A 19 kg robot arm stands on a slotted work plate by way of this part. The datum is the arm's turning axis on the work plate; x points to the arm's rear.

- Slots: along y, at x = −32, 18, 68 and 118, with M6 nuts.
- Arm's foot: 167 × 160 mm, held by four M8 screws from above on a 135 mm square, entering 9.5 mm. Behind it the base is 120 wide, to x = 147.
- Two 6 mm dowels must locate the foot, at radius 90, 55° and 235° from x, standing 6.5 proud.
- The slot screws are tightened with the arm in place, after two M6 jack screws have squared the part. These push along y, 6 mm above the work plate, at x = −57 and 143, on an edge at y = −82.
- Loads: 150 N m tilting, 82 N m twisting.
- 1,500 a year, for classrooms.

The outline is flat and has ears, so a laser cuts it from 10 mm 6061-T6; holes are drilled and reamed afterwards. That thickness gives the M8 screws 9.5 mm of thread and sinks the M6 heads just below the surface.

All four slot screws must be reached beside the arm. Two sit in ears at (−32, ±93), outside the foot. Two sit at (118, ±71), outside the narrower rear of the base. Tilted sideways by 150 N m about its edge at y = ±82, the plate pulls on two screws at levers of 175 and 153 mm: under 500 N each.

Their holes are 6.6 mm, and this play lets the jack screws turn the plate square. The edge at y = −82 is straight where they push.

The dowel holes are reamed 0.02 mm under size, so the pins stay in the plate when the arm is lifted off. A tongue 120 mm wide runs on to x = 225.

CAD program (build123d, mm):

```python
"""Adapter plate."""

from math import acos, atan2, cos, hypot, pi, sin
from build123d import *

DOWEL_GRIP = 0.02  # a hole that a dowel m6 is pressed into is reamed so much under size
PITCH = {2.5: 0.45, 3: 0.5, 4: 0.7, 5: 0.8, 6: 1.0, 8: 1.25}
CLEARANCE = {2.5: 2.9, 3: 3.4, 4: 4.5, 5: 5.5, 6: 6.6, 8: 9}
COUNTERBORE = {3: 6.5, 4: 7.8, 5: 9.5, 6: 11, 8: 14.5}
UP = (0, 0, 1)
FRONT = (1, 0, 0)
LEFT = (0, 1, 0)


def seat(x, y, z, way=UP):
    """A place on a face; its z points out of the metal."""
    return Location(Plane((x, y, z), x_dir=LEFT if way[0] else FRONT, z_dir=way))


def ring(centre, circle, count, start=None):
    start = 180 / count if start is None else start
    return [centre * Rot(0, 0, start + 360 * k / count) * Pos(circle / 2, 0, 0) for k in range(count)]


def lifted(seats, height):
    return [s * Pos(0, 0, height) for s in seats]


PLATE_LEFT = -507
SLOT_PITCH = 50
ADAPTER_H = 10


def slot_x(number):
    return PLATE_LEFT + SLOT_PITCH * (number - 0.5)


ADAPTER_EAR = (slot_x(10), -93, 11)  # all four slot screws lie beside the arm's base
ADAPTER_SEATS = [Pos(x, s * y, 3.5) for x, y in (ADAPTER_EAR[:2], (slot_x(13), -71)) for s in (1, -1)]
ADAPTER_HALF = 82
FOOT_BOLTS = 135
FOOT_SEAT = 10.5
FOOT_SEATS = [seat(x * FOOT_BOLTS / 2, y * FOOT_BOLTS / 2, FOOT_SEAT) for x in (-1, 1) for y in (-1, 1)]
FOOT_PIN = 6
FOOT_PINS = ring(Pos(), 180, 2, 55)


def band(circles, inset=0.0):
    """The face inside a band laid anticlockwise round circles, less an inset."""
    circles = [(u, v, r - inset) for u, v, r in circles]
    normals = [atan2(b[1] - a[1], b[0] - a[0]) - acos((a[2] - b[2]) / hypot(b[0] - a[0], b[1] - a[1]))
               for a, b in zip(circles, circles[1:] + circles[:1])]

    def on(circle, angle):
        return circle[0] + circle[2] * cos(angle), circle[1] + circle[2] * sin(angle)

    edges = []
    for k, circle in enumerate(circles):
        start, end = normals[k - 1], normals[k]
        turn = (end - start) % (2 * pi) - (2 * pi if circle[2] < 0 else 0)
        edges.append(Edge.make_three_point_arc(on(circle, start), on(circle, start + turn / 2), on(circle, end)))
        edges.append(Edge.make_line(on(circle, end), on(circles[(k + 1) % len(circles)], end)))
    return Face(Wire(edges))


def turned(*profile):
    """A profile of points (radius, z) revolved about z."""
    with BuildPart() as part:
        with BuildSketch(Plane.XZ):
            with BuildLine():
                Polyline(*profile, close=True)
            make_face()
        revolve(axis=Axis.Z)
    return part.part


def rod(at, diameter, start, end):
    return Solid.make_cylinder(diameter / 2, end - start, Plane(at * Pos(0, 0, start)))


def cut(*shapes):
    add(list(shapes), mode=Mode.SUBTRACT)


def drill(seats, diameter, depth, above=0.0):
    cut(*[rod(s, diameter, -depth, above) for s in seats])


def tap(seats, size, depth, blind=True, above=0.0):
    """Threads at their major diameter; a blind one is drilled three pitches deeper."""
    core, end = (size - PITCH[size]) / 2, depth + 3 * PITCH[size]
    pilot = [(core, -depth), (core, -end), (0, -end)] if blind else [(0, -depth)]
    hole = turned((0, above), (size / 2, above), (size / 2, -depth), *pilot)
    cut(*[s * hole for s in seats])


def counterbore(seats, size, grip, above):
    """Holes for cap screws whose heads bear on the seats."""
    r, head = CLEARANCE[size] / 2, COUNTERBORE[size] / 2
    hole = turned((0, above), (head, above), (head, 0), (r, 0), (r, -grip), (0, -grip))
    cut(*[s * hole for s in seats])


before, after = [(ADAPTER_EAR[0] + s * (ADAPTER_EAR[2] + 6), -ADAPTER_HALF - 6, -6) for s in (-1, 1)]
half = [before, ADAPTER_EAR, after, (152, -ADAPTER_HALF + 6, 6), (168, -70, -10), (215, -50, 10)]
outline = band([(-78, -76, 6), *half, *[(x, -y, r) for x, y, r in half[::-1]], (-78, 76, 6)])
with BuildPart() as part:
    extrude(outline, ADAPTER_H, dir=UP)
    counterbore(ADAPTER_SEATS, 6, 3.5, 7)
    tap(lifted(FOOT_SEATS, ADAPTER_H - FOOT_SEAT), 8, ADAPTER_H, blind=False)
    drill(FOOT_PINS, FOOT_PIN - DOWEL_GRIP, 0, ADAPTER_H)

result = part.part
```
